A 12 kg battery is lowered by hand into a spraying drone, and this guide on its right side, seen from in front, must steer it, locate it and carry half its weight, up to 180 N in a hard landing. Measured from the middle of the battery's floor, the battery's flank lies 134.2 mm out near the top and tapers inward by 0.6° toward the floor, four ribs on it come down to rest at 235 mm height between 134 and 142 mm out, two rails, 56.4 mm apart at that height and 59 mm at their lower ends, 110 mm up, embrace whatever stands between them, and the frame beam's inner face is at 168 mm with two screw holes one above the other at 149 and 192 mm height. Dust and spray get in, the battery is changed many times a day, and 30,000 guides are needed a year.

The guide is a slim upright plate, 230 mm long and 8 mm thick, moulded in glass-filled nylon, which is stiff and slides without paint to wear off. From behind it is cored into thirty pockets, leaving a 2.5 mm face and thin ribs, so the plate cools evenly. The outer pockets widen with the edges and are rounded at the plate's corners, which keeps the rims at 2 mm; at one width they would let the side rims thicken to over 4 mm at the bottom.

Its edges spread from 56 mm at the top to about 61 mm at the bottom, and two runners on its face follow the same 0.6° as the battery. Play is therefore generous when the battery enters and closes to 0.2 mm as it comes home.

The ribs land on the top edge, whose draft slopes it down toward the beam, so they bear on its front, 33 mm from the beam. At 180 N that is 5.9 N m, which the two posts, 43 mm apart, take as a pull of about 140 N. Each post is cored for a 4.2 mm tapping screw driven through the beam, in a hole 17 mm deep.

The part in FreeCAD (millimetres):

```python
"""Right battery guide.

The origin is the middle of its face, 135 mm out from the middle of the battery's floor and 120 mm above it; x runs toward the tail, y up and z toward the beam.
"""

from math import radians, tan
import FreeCAD as App
import Part
from FreeCAD import Vector

FRAME_Z, FRAME_RISE = 558, 10  # middle of the side beams, which rise toward the tail
DRAFT = 1
X, Y, Z = Vector(1, 0, 0), Vector(0, 1, 0), Vector(0, 0, 1)
SIDES = (1, -1)
FRAME = App.Placement(Vector(0, 0, FRAME_Z), App.Rotation(X, FRAME_RISE))


def slope(angle):
    return tan(radians(angle))


def oblong(w, h, r=0, x=0, y=0):
    return [(x + i * w / 2, y + j * h / 2, r) for i, j in ((1, -1), (1, 1), (-1, 1), (-1, -1))]


def across(half):
    """An outline from its right half."""
    return half + [(-p[0], *p[1:]) for p in reversed(half)]


def outline(corners, z, inset=0):
    """A wire at height z through counterclockwise corners (x, y, radius), moved inward by inset."""
    points = [Vector(x, y, z) for x, y, radius in corners]
    bends = []
    for i, at in enumerate(points):
        radius = corners[i][2]
        a = (at - points[i - 1]).normalize()
        b = (points[(i + 1) % len(points)] - at).normalize()
        middle = at + (b - a) * (max(radius, inset) / a.cross(b).z)
        r = max(radius - inset, 0)
        bends.append((
            middle + Vector(a.y, -a.x, 0) * r,
            middle + (a - b).normalize() * r,
            middle + Vector(b.y, -b.x, 0) * r,
            r,
        ))
    edges = []
    for i, (start, middle, end, r) in enumerate(bends):
        if r > 0:
            edges.append(Part.Arc(start, middle, end).toShape())
        edges.append(Part.LineSegment(end, bends[(i + 1) % len(bends)][0]).toShape())
    return Part.Wire(edges)


def pad(corners, z0, z1, taper=DRAFT):
    """An extrusion that has its full size at z0 and narrows toward z1."""
    return Part.makeLoft([outline(corners, z0), outline(corners, z1, abs(z1 - z0) * slope(taper))], True, True)


def post(x, y, d, z0, z1, taper=DRAFT):
    """A round boss or cored hole, d across at z0."""
    height = abs(z1 - z0)
    return Part.makeCone(d / 2, d / 2 - height * slope(taper), height, Vector(x, y, z0), Vector(0, 0, z1 - z0))


BEAM_IN = 168
SCREW_ROW = 21  # screws cross the beam in its narrow cells, so that their heads bear on two webs
BATTERY = Vector(0, 183, 420)
GUIDE_SCREWS = [(182, -SCREW_ROW), (189.5, SCREW_ROW)]  # y, z on the beam
GUIDE_X, GUIDE_WIDE, GUIDE_LONG, GUIDE_TOP, GUIDE_PLAY = 135, 56, 230, 235, 0.2
PACK_WIDE = 269
PACK_STEP = 0.3
PACK_DRAFT = 0.6


def guide_posts():
    """x, y of the screws on the guide."""
    origin = BATTERY + Vector(GUIDE_X, 0, GUIDE_TOP - GUIDE_LONG / 2)
    places = [FRAME.multVec(Vector(0, y, z)) - origin for y, z in GUIDE_SCREWS]
    return [(p.y, p.z) for p in places]


def guide_half(z):
    return GUIDE_WIDE / 2 + (GUIDE_TOP - z) * slope(PACK_DRAFT)


top, runner = GUIDE_LONG / 2, PACK_WIDE / 2 - PACK_STEP + GUIDE_PLAY - GUIDE_X

# the runners end on a plane that follows the draft of the pack
below = Part.Face(Part.makePolygon([
    Vector(-20, -top, runner - GUIDE_LONG * slope(PACK_DRAFT)),
    Vector(-20, top, runner),
    Vector(-20, top, -10),
    Vector(-20, -top, -10),
    Vector(-20, -top, runner - GUIDE_LONG * slope(PACK_DRAFT)),
])).extrude(X * 40)
runners = [pad(oblong(2.6, GUIDE_LONG - 2, 0, s * 9), 0, -4, taper=3).cut(below) for s in SIDES]

part = pad(across([(guide_half(GUIDE_TOP - GUIDE_LONG), -top, 5), (guide_half(GUIDE_TOP), top, 5)]), 0, 8)
part = part.fuse(runners).removeSplitter()

pockets = []
for row in range(10):  # the outer pockets widen with the edges, so that the rims stay 2 mm thick
    low = 2 - top + 22.8 * row
    high = low + 20.8
    pockets.append(pad(oblong(16, 20.8, 0, 0, (low + high) / 2), 8, 2.5, taper=2))
    low_end, high_end = (guide_half(GUIDE_TOP - top + y) - 2 for y in (low, high))
    pocket = pad([(10, low, 0), (low_end, low, 3 * (row == 0)), (high_end, high, 3 * (row == 9)), (10, high, 0)], 8, 2.5, taper=2)
    pockets += [pocket, pocket.mirror(Vector(0, 0, 0), X)]
part = part.cut(pockets)

for x, y in guide_posts():
    part = part.fuse(post(x, y, 10.5, 1, BEAM_IN - GUIDE_X)).removeSplitter()
    part = part.cut(post(x, y, 3.5, BEAM_IN - GUIDE_X, 16, taper=0.6))
    part = part.cut(post(x, y, 6, 0, 16))

result = part.removeSplitter()
Part.show(result)
```
